This part ties a spraying drone's two front arm blocks together from below, floors its electronics bay and takes the front legs. Measure x from the middle, y forward.

- Arm blocks: face centres (±169.2, 183.9), axes 38° ahead of the cross axis. Four M4 each, 10 and 29 mm inboard, 19 mm either side; one M5 on the axis, 25 mm inboard.
- Legs: (±123.6, 234.1), four M4 at 10 mm radius, along x and y. Each pushes up with 330 N. The same screws clamp a spacer tube, 30 mm across and 48 mm high, between this plate and the frame's top plate, which shares the load.
- M3 screws from below: (±45, 268), (±100, 172), (±30, 222).
- Board standoffs, M3: (±51, 189), (±51, 255).
- Leads rise at (0, 180). Antenna nuts, 10 mm across flats, stand up at (±85, 236).
- Rubber cable seals press down at |x| 116 to 142, y 149 to 154.

The cover's inner walls stand at y 155 and 284; the rear one is notched for |x| 116 to 162. We need 500 a year.

Everything here is a flat pattern of holes, so I cut it by laser from 3 mm 6061-T6, then tap it in a jig and anodise it. At 500 a year that needs no forming tool. In 3 mm an M3 thread has six turns, so cover screws and standoffs need no nuts inside the bay.

The leg's load must reach the arm block past a narrow waist. I round that corner to 6 mm and keep the windows away from it.

Two middle windows, 88 x 46 and 76 x 38 mm, save weight and let the leads up. The 21 mm bridge between them takes the screws at y = 222. Two smaller windows, 32 x 30 mm, clear the antenna nuts.

The rear edge stands 2 mm off the cover's wall. On each side a tab runs back through the notch, so that the cable seal has a floor to press on.

The part in CadQuery (millimetres):

```python
"""Front bottom plate."""

import math
import cadquery as cq

FRONT_MOTOR, FRONT_ANGLE, FRONT_REACH = (579, 504, 346), 38, 520
FRONT_Z = FRONT_MOTOR[2]
ROOT_SCREW_X = -25
BLOCK_HALF = 26
BLOCK_HEIGHT = 48
BLOCK_SCREWS = [(x, y) for x in (-10, -29) for y in (-19, 19)]
PLATE, FRONT_WAIST_R = 3, 6  # a leg's load reaches its corner block past the plate's waist
PLATE_SETBACK = 1  # a bottom plate's back edge and waists clear its tub's leaning walls
FRONT_TUB_SCREWS, BRACKET_SCREW = [(45, 268), (100, 172)], (30, 222)
FRONT_NOTCH = (116, 162.3)  # rail and leads leave the tub here
SKID_X, SKID_Z, LEG_LEAN, LEG_RAKE = 166, 17, 8, 17.8
TOE = 332
SOCKET_SCREW_R = 10
POWER_BOARD_Y = 222
POWER_BOARD_SCREW = (51, 33)
CLEAR = {4: 4.5, 5: 5.5}


def cos(degrees):
    return math.cos(math.radians(degrees))


def tan(degrees):
    return math.tan(math.radians(degrees))


def both_sides(points):
    return [(side * x, y) for x, y in points for side in (1, -1)]


def four(x, y):
    return both_sides([(x, y), (x, -y)])


def mirrored(half):
    """A whole outline from its right half."""
    return [*half, *[(-p[0], *p[1:]) for p in reversed(half)]]


CORNER = cq.Location(FRONT_MOTOR, (0, 0, FRONT_ANGLE)) * cq.Location((-FRONT_REACH, 0, 0), (180, 0, 0))


def plan(*points):
    """Points of a corner block, seen from above; +y is the side to which the arm folds."""
    return [(CORNER * cq.Location((x, y, 0))).toTuple()[0][:2] for x, y in points]


def leg_top():
    """The leg's middle line at the plate's outer face."""
    height = FRONT_Z - BLOCK_HEIGHT / 2 - PLATE - SKID_Z
    return SKID_X - height * tan(LEG_LEAN), TOE - height / cos(LEG_LEAN) * tan(LEG_RAKE)


def leg_screws():
    x, y = leg_top()
    r = SOCKET_SCREW_R
    return both_sides([(x + u, y + v) for u, v in ((r, 0), (0, r), (-r, 0), (0, -r))])


def plate_outline():
    """Corners (x, y) or (x, y, radius)."""
    nose = [(140, 240, 6), (94, 281, 6)]
    block = plan((-10, BLOCK_HALF), (0, BLOCK_HALF), (0, -BLOCK_HALF), (-15 - PLATE_SETBACK, -BLOCK_HALF))
    inner, outer = FRONT_NOTCH  # a tab floors each notch of the tub
    tab = [(inner + 0.3, 156 + PLATE_SETBACK, 2), (inner + 0.3, 148, 1), (outer - 0.3, 125, 1), (outer - 0.3, 133, 2)]
    return mirrored([*tab, (*block[0], 3), block[1], block[2], (*block[3], FRONT_WAIST_R), *nose])


def window(width, depth, points):
    return cq.Workplane("XY").pushPoints(points).rect(width, depth).extrude(PLATE).edges("|Z").fillet(10)


def board_screws():
    return [(x, POWER_BOARD_Y + y) for x, y in four(*POWER_BOARD_SCREW)]


corners = plate_outline()
plate = cq.Workplane("XY").polyline([p[:2] for p in corners]).close().extrude(PLATE)
for x, y, *radius in corners:
    if radius:
        plate = plate.edges(cq.selectors.NearestToPointSelector((x, y, PLATE / 2))).fillet(radius[0])

plate = (
    plate
    .cut(window(88, 46, [(0, 188)]))
    .cut(window(76, 38, [(0, 251)]))
    .cut(window(32, 30, both_sides([(80, 234)])))
)

holes = [
    (both_sides(plan(*BLOCK_SCREWS)) + leg_screws(), CLEAR[4]),
    (both_sides(plan((ROOT_SCREW_X, 0))), CLEAR[5]),
    (both_sides([*FRONT_TUB_SCREWS, BRACKET_SCREW]) + board_screws(), 3),  # tapped
]
for points, d in holes:
    plate = plate.cut(cq.Workplane("XY").pushPoints(points).circle(d / 2).extrude(PLATE))

result = plate
```
